- Closes the back of a delivery robot and carries its rear controls.
- Datum: centre line and ground; Y left, Z up.
- Frame behind it: posts centred at Y ±229, cross tubes at Z 168 and 540. The area to cover is Y ±239, Z 156.5 to 550.
- The battery, 135 × 75 mm, slides out rearward; its underside is at Z 179.2.
- A hatch of 190 × 104 mm, centred at Z 216.7, is held by M4 screws at Y ±85, 26 mm above and below its centre.
- Two lid hinges: 4 mm rivets at Y ±120 and ±160, Z 540.
- A 9 mm drain spout leaves at Y 0, Z 279.2.
- Five units for 22 mm panel holes: stop button with a 40 mm head, camera, two lamps, and a key lock at Y -200, Z 484.
- Rain and spray.
- 20 a year.

The frame carries the loads, so the wall can be a flat 1.2 mm sheet of 5052-H32, cut by laser and powder coated white. The hinge rivets pass through it into the upper cross tube.

The battery's opening is 143 × 81 mm, with 4 mm free at each side, and the hatch overlaps it all round. A 1.2 mm sheet holds under two turns of an M4 thread, so four 5.4 mm holes take clinch nuts.

All five panel units share one hole size, 22.3 mm. The stop button sits high at Y -110, Z 480, where a passer-by can hit it, 90 mm from the lock. The camera is at Y 80, Z 490. The lamps stand at Y ±175, Z 330, wide apart to show the robot's width.

The spout gets a 10 mm hole closed with sealant. Six more 4.1 mm holes rivet the sheet to the posts and the lower tube.

The part in FreeCAD (millimetres):

```python
"""Rear wall, drawn flat: X here is the brief's Y (left), and Y is its Z (up).

The outside face lies on Z = 0; the thickness runs forward, toward the frame.
"""

import FreeCAD as App
import Part
from FreeCAD import Vector

TUBE = 20
FRAME_HALF = 239
BASE_Z, DECK_RAIL_Z, FRAME_TOP = 158, 256, 550
RAIL_Y = FRAME_HALF - TUBE / 2
BASE_MID_Z, TOP_MID_Z = BASE_Z + TUBE / 2, FRAME_TOP - TUBE / 2
SHEET = 1.2
FLOOR_T = 1.5
FLOOR_Z, DECK_Z = BASE_Z - FLOOR_T, DECK_RAIL_Z + TUBE
RIVET_HOLE = 4.1
POST_END_RIVETS = (215, 420)
REAR_LOW_RIVET = 120
HINGE_Y = 140
HINGE_PITCH = 40
SPOUT_D = 9
SPOUT_Z = 2
LATCH_Z = 500
CLAW_PIN = (-1, -16)
RELEASE_LOCK = (-200, LATCH_Z + CLAW_PIN[1])
FOAM_Z = DECK_Z + SHEET
BATTERY_W = 135
BATTERY_H = 75
TRAY_Z = BASE_Z + TUBE
HATCH_SCREW = (85, 26)
HATCH_Z = TRAY_Z + SHEET + BATTERY_H / 2
CLINCH_HOLE = 5.4
STOP_BUTTON, REAR_CAMERA, REAR_LAMPS = (-110, 480), (80, 490), [(-175, 330), (175, 330)]
PANEL_D, PANEL_PLAY = 22, 0.3


def patch(x0, x1, y0, y1, radius):
    box = Part.makeBox(x1 - x0, y1 - y0, SHEET, Vector(x0, y0, 0))
    corners = [e for e in box.Edges if e.BoundBox.ZLength > SHEET / 2]
    return box.makeFillet(radius, corners)


def holes(places, d):
    return [Part.makeCylinder(d / 2, SHEET, Vector(x, y, 0)) for x, y in places]


def grid(middle, pitch):
    return [(middle[0] + i * pitch[0] / 2, middle[1] + j * pitch[1] / 2) for i in (-1, 1) for j in (-1, 1)]


def both(y):
    return (-y, y)


HINGE_RIVETS = [y + s * HINGE_PITCH / 2 for y in both(HINGE_Y) for s in (-1, 1)]
END_RIVET_PLACES = [(y, z) for y in both(RAIL_Y) for z in POST_END_RIVETS]
REAR_RIVET_PLACES = END_RIVET_PLACES + [(y, BASE_MID_Z) for y in both(REAR_LOW_RIVET)]
PANEL_PLACES = [STOP_BUTTON, REAR_CAMERA, *REAR_LAMPS, RELEASE_LOCK]
HATCH_SCREWS = grid((0, HATCH_Z), (2 * HATCH_SCREW[0], 2 * HATCH_SCREW[1]))

wall = patch(-FRAME_HALF, FRAME_HALF, FLOOR_Z, FRAME_TOP, 1)
cuts = [patch(*both(BATTERY_W / 2 + 4), TRAY_Z - 1, TRAY_Z + BATTERY_H + 5, 3)]
cuts += holes(REAR_RIVET_PLACES + [(y, TOP_MID_Z) for y in HINGE_RIVETS], RIVET_HOLE)
cuts += holes(HATCH_SCREWS, CLINCH_HOLE)
cuts += holes([(0, FOAM_Z + SPOUT_Z)], SPOUT_D + 1)  # closed round the spout with sealant
cuts += holes(PANEL_PLACES, PANEL_D + PANEL_PLAY)  # IEC 60947-5-1

result = wall.cut(cuts)
Part.show(result)
```
